- A rocking beam that shares load between a transport robot's right drive wheel and rear caster. 500 a year.
- Datum: drive axle's line at the robot's middle, on the ground. Sizes are behind / outward / up, in mm.
- Pivot: two 16 mm bushes at 184 / 136 / 70, in a fork with 32.6 between its legs; each bush flange takes 2. Load 600 N.
- Wheel arm: 20 wide, seated at height 89, 104 outward; two M8 at 70 and 114 behind, two 6 mm dowels at 83 and 101. Tyre load 300 N.
- Caster: top plate at height 80, four M6 on 44 × 44 about 270 / 120; 400 N, up to 20 behind that centre.
- Spring: 28 mm across, 124 N down at height 89, round an 8 mm post at 98 / 136. A buffer below it ends at height 48.
- Keep clear: lift bearing housing, out to 116 at 161 behind; wheel housing, back to 77; caster wheel, which swings forward to 231 behind at height 53; chassis shelf, at heights 80 to 83, whose opening for the caster's seat runs from 87 to 153 outward and back to 304.
- Rocks by 3 degrees. Indoors.

Wheel seat, pivot and caster lie on three different lines, with a lift bearing in the way. A beam milled from 6061 plate follows that path and keeps its bores true to each other, and 500 a year wouldn't repay a casting die.

The beam is 36 mm deep, from height 53 to 89, which leaves 5 over the lower buffer. Its front end is a 20 mm wide seat for the wheel arm. A cheek widens it to 150 outward under the spring; it stops 82 behind the axle, 5 clear of the wheel housing. The tail then runs from 122 to 150 outward, 6 clear of the lift bearing, and is 28 wide to fit the fork with its bush flanges.

The end is cut to a 9 mm pad for the caster. Its step is the weakest place: 400 N × 62 mm on a section 50 wide gives about 37 MPa. The post passes through an 11 mm hole, so it doesn't bind when the beam rocks.

The part in build123d (millimetres):

```python
"""Right bogie."""

from build123d import *

LENGTH = 722
WIDTH = 380
SHEET = 3
SHELF_Z = 83
CLEAR = {2.2: 2.6, 2.9: 3.4, 3: 3.4, 3.5: 3.9, 4: 4.5, 5: 5.5, 6: 6.6, 8: 9}  # clearance holes
CASTER_X = 270
CASTER_Y = 120
CASTER_FIX = 44
CASTER_TOP = SHELF_Z - SHEET
TRACK = 310
TYRE_D = 140
AXLE_Z = TYRE_D / 2
ARM_T, ARM_AT = 20, -51
PIVOT_X = -184
ARM_Y = TRACK / 2 + ARM_AT
BOGIE_Z, BOGIE_NOSE, BOGIE_CHEEK, BOGIE_TAIL, BOGIE_PAD = (53, 89), -60, -82, (-125, -206, 122), (-228, 60)  # the tail: where it leaves the arm's line, where it spreads to the pad, its inner face
BOGIE_OUT, BOGIE_R = CASTER_Y + BOGIE_PAD[1] / 2, (11, 3)  # inside and outside corners
FORK_Y = (BOGIE_TAIL[2] + BOGIE_OUT) / 2
ARM_SCREWS_X, ARM_THREAD, ARM_DOWELS_X, ARM_DOWEL = (-70, -114), 20, (-83, -101), (6, 16)
BUSH_D = 16
POST_AT = (-98, FORK_Y)
POST_HOLE = 11
SIGNS = (1, -1)


def grid(size, centre=(0, 0)):
    """The four corners of a rectangle."""
    return [(centre[0] + u * size[0] / 2, centre[1] + v * size[1] / 2) for u in SIGNS for v in SIGNS]


ARM_SCREWS, ARM_DOWELS = ([(x, ARM_Y) for x in xs] for xs in (ARM_SCREWS_X, ARM_DOWELS_X))
CASTER_HOLES = grid((CASTER_FIX, CASTER_FIX))


def level(z):
    return Plane.XY.offset(z)


def polygon(plane, points):
    with BuildSketch(plane) as sketch:
        with BuildLine():
            Polyline(*points, close=True)
        make_face()
    return sketch.sketch


def discs(plane, points, d):
    with BuildSketch(plane) as sketch:
        with Locations(*points):
            Circle(d / 2)
    return sketch.sketch


def rounded_outline(plane, corners, hollow, radii):
    """A polygon with its hollow corners rounded to the first radius, and the others to the second."""
    with BuildSketch(plane) as sketch:
        add(polygon(Plane.XY, corners))
        for points, radius in zip((hollow, set(corners) - set(hollow)), radii):
            fillet([v for v in sketch.vertices() if (round(v.X, 3), round(v.Y, 3)) in points], radius)
    return sketch.sketch


def bogie_outline():
    """The left bogie in plan: seat for the wheel arm, cheek for the spring, tail round the lift's column with the pivot, and pad for the caster."""
    tail_front, tail_back, tail_y = BOGIE_TAIL
    inner, face, pad_end, pad_in = ARM_Y - ARM_T / 2, ARM_Y + ARM_T / 2, -CASTER_X - BOGIE_PAD[1] / 2, BOGIE_OUT - BOGIE_PAD[1]
    hollow = [(BOGIE_CHEEK, face), (tail_back, tail_y), (tail_front - tail_y + inner, tail_y)]
    corners = [(BOGIE_NOSE, inner), (BOGIE_NOSE, face), hollow[0], (BOGIE_CHEEK, BOGIE_OUT), (pad_end, BOGIE_OUT), (pad_end, pad_in),
               (tail_back - tail_y + pad_in, pad_in), hollow[1], hollow[2], (tail_front, inner)]
    return rounded_outline(level(BOGIE_Z[0]), corners, hollow, BOGIE_R)


BOGIE_SCREWS = [(x - CASTER_X, y + CASTER_Y) for x, y in CASTER_HOLES]


def make_left_bogie():
    low, high = BOGIE_Z
    with BuildPart() as bogie:
        extrude(bogie_outline(), high - low, dir=(0, 0, 1))
        with Locations((BOGIE_PAD[0], 0, CASTER_TOP)):
            Box(LENGTH, WIDTH, high, align=(Align.MAX, Align.CENTER, Align.MAX), mode=Mode.SUBTRACT)
        extrude(discs(Plane.XZ, [(PIVOT_X, AXLE_Z)], BUSH_D), -WIDTH, mode=Mode.SUBTRACT)
        chamfer([e for e in bogie.edges().filter_by(GeomType.CIRCLE) if e.is_closed], 0.3)
        # M6 for the caster, M8 and dowels for the wheel arm, and the spring post's way
        for points, d in ((BOGIE_SCREWS, 6), (ARM_SCREWS, 8), (ARM_DOWELS, ARM_DOWEL[0] - 0.02), ([POST_AT], POST_HOLE)):
            extrude(discs(level(low), points, d), high - low, mode=Mode.SUBTRACT)
        extrude(discs(level(low), ARM_SCREWS, CLEAR[8]), high - low - ARM_THREAD, mode=Mode.SUBTRACT)
    return bogie.part


with BuildPart() as bogie:
    add(mirror(make_left_bogie(), Plane.XZ, mode=Mode.PRIVATE))

result = bogie.part
```
